- The visible outer skin over the long straight part of a serving robot's upright; it carries the restaurant's colour as a film.
- Datum: the upright's outer face for depth, its middle for y, and levels up the upright.
- Neighbours in line: covers that end at level 466 and begin again at 882.3, same outside section: 88 mm wide, edges at depth 5.5. They are ABS too, and are fixed to the frame at levels 273 and 971.
- Inner cover: meets it at depth 5.5 along both edges, with rebates for something 1 mm thick that keeps the long seams in line. The rebates are open to the inside and reach out to y = ±42.75 and in to depth 7.9, at levels 477.2 to 650.8 and 695.2 to 870.8. It has screw seats at depth 21, y = ±20, levels 482, 534, 782 and 872, for 2.9 mm tapping screws driven from inside. Along the upright it is fixed to the frame at level 767 only.
- Frame: with its cable clips it fills y = ±35 from depth 4.5 inward, apart from 13 mm holes at those screws.
- Temperature may rise 20 °C above that at assembly.
- Knocks from chairs and hands.
- Quantity: 6,000 a year; left and right uprights are the same, turned half round.

A shallow channel with a good outer surface, 6,000 times a year, is an ABS injection moulding. The wall is 2.5 mm, which leaves 2 mm to the frame. The corners are rounded to 4 mm.

It runs from level 467 to 881.3, with 1 mm free at each end. The inner cover holds it at level 767, so it grows mostly downward, toward a cover that grows up from level 273. Over 20 °C the lower gap closes by at most (767 − 467 + 466 − 273) × 0.00009 × 20 = 0.89 mm, and the upper one by less, so the ends don't touch.

Eight bosses, 6 mm across and 18.5 mm long, pass through the frame's holes and meet the inner cover's seats. The screws come from inside, so none shows.

At the foot the bosses' walls are 2.2 mm thick, about 90% of the skin's 2.5 mm where 60% is usual. Straight on the skin they would leave sink marks under the film: the largest ball that fits into the joint would be 2.5 + 2.2² / (4 × 2.5) = 3.0 mm across. So each boss has a groove round its foot, 2 mm wide and 0.75 mm deep in the skin's inner face, and a bore that goes 0.75 mm deeper than that face. This leaves 1.75 mm of skin there, and the ball shrinks to 1.75 + 2.2² / (4 × 1.75) = 2.4 mm, no thicker than the skin itself.

Between the screws at 534 and 782 the edges are unsupported for 248 mm, and the inner cover's could bow inward, out of line with these. Two tongues on each edge, 1 mm thick and standing out 2 mm, lie in the rebates, 0.2 mm inside the inner cover's lips, and stop that. Only the screws keep the seam from opening. The tongues stop short of each other around level 673, which leaves a place for the gate on the edge. The part is symmetrical front to rear, so one mould serves both uprights.

The part in FreeCAD (millimetres):

```python
"""Outer upright cover, as it stands on the left upright: x = 229 is the outer face, depth runs toward -x, and z is the level."""

import math
import FreeCAD as App
import Part
from FreeCAD import Vector

SIDES = (1, -1)  # signs for the two sides of a middle line; in y, rear and then front
ARCH_HALF_DEPTH, ARCH_THICK, LIP, WALL = 44, 26, 5.5, 2.5
X_MID = 229
ANKLE_SEAM = 466
KNUCKLE_SEAM = 882
SEAM_GAP, COVER_FLOAT = 0.3, 0.7
COVER_SPAN = (ANKLE_SEAM + COVER_FLOAT, KNUCKLE_SEAM - COVER_FLOAT)
SCREW_ROW = 20  # each side of an upright's middle
UPRIGHT_BOSSES = (482, 534, 782, 872)
GROOVE_D, GROOVE_DEPTH = 10.5, 0.75  # round each boss's foot, against sink marks
COVER_LAPS = ((478, 650), (696, 870))


def tan(degrees):
    return math.tan(math.radians(degrees))


def peg(tip, way, d, length, draft):
    """A round that is d across at its tip and widens along way."""
    return Part.makeCone(d / 2, d / 2 + length * tan(draft), length, Vector(*tip), Vector(*way))


def cover_body(start, end, depth, inset=0):
    """A cover's body, down to that depth from the outer face; with an inset, the room inside it."""
    slope = 0.2 / LIP

    def half_width(at):
        return ARCH_HALF_DEPTH - 0.2 + slope * at - inset * math.hypot(1, slope)

    face_x, open_x = X_MID - inset, X_MID - depth
    corners = [
        Vector(open_x, half_width(depth), start),
        Vector(face_x, half_width(inset), start),
        Vector(face_x, -half_width(inset), start),
        Vector(open_x, -half_width(depth), start),
    ]
    body = Part.Face(Part.makePolygon(corners + corners[:1])).extrude(Vector(0, 0, end - start))
    long_edges = [e for e in body.Edges
                  if e.BoundBox.ZLength > 1 and abs(e.CenterOfMass.x - face_x) < 0.01]
    return body.makeFillet(4 - inset, long_edges)


def cover_screws(levels):
    """Where the screws that draw the two covers together bear."""
    return [(X_MID - ARCH_THICK + 3, y * SCREW_ROW, z) for z in levels for y in SIDES]


def outer_cover(start, end, levels):
    start, reach = start + SEAM_GAP, ARCH_THICK - 5 - WALL
    cover = cover_body(start, end, LIP)
    cover = cover.cut(cover_body(start - 1, end + 1, LIP + 1, WALL))
    # The bosses then fill the middle of these recesses, which leaves the grooves
    cover = cover.cut([peg((x + 1 + reach, y, z), (1, 0, 0), GROOVE_D, 1 + GROOVE_DEPTH, -1) for x, y, z in cover_screws(levels)])
    cover = cover.multiFuse([peg((x + 2, y, z), (1, 0, 0), 6, reach + 1, 0.75) for x, y, z in cover_screws(levels)]).removeSplitter()
    return cover.cut([peg((x + 2, y, z), (1, 0, 0), 2.35, reach + GROOVE_DEPTH, -0.5) for x, y, z in cover_screws(levels)])


def cover_laps():
    """Tongues along the outer cover's lips, which keep the long seams in line"""
    edge, inside = X_MID - LIP, ARCH_HALF_DEPTH - WALL
    laps = [Part.makeBox(3, 1, end - start, Vector(edge - 2, inside + 0.05, start)) for start, end in COVER_LAPS]
    return laps + [lap.mirror(Vector(0, 0, 0), Vector(0, 1, 0)) for lap in laps]


def make_outer_upright_cover():
    cover = outer_cover(*COVER_SPAN, UPRIGHT_BOSSES)
    return cover.multiFuse(cover_laps()).removeSplitter()


result = make_outer_upright_cover()
Part.show(result)
```
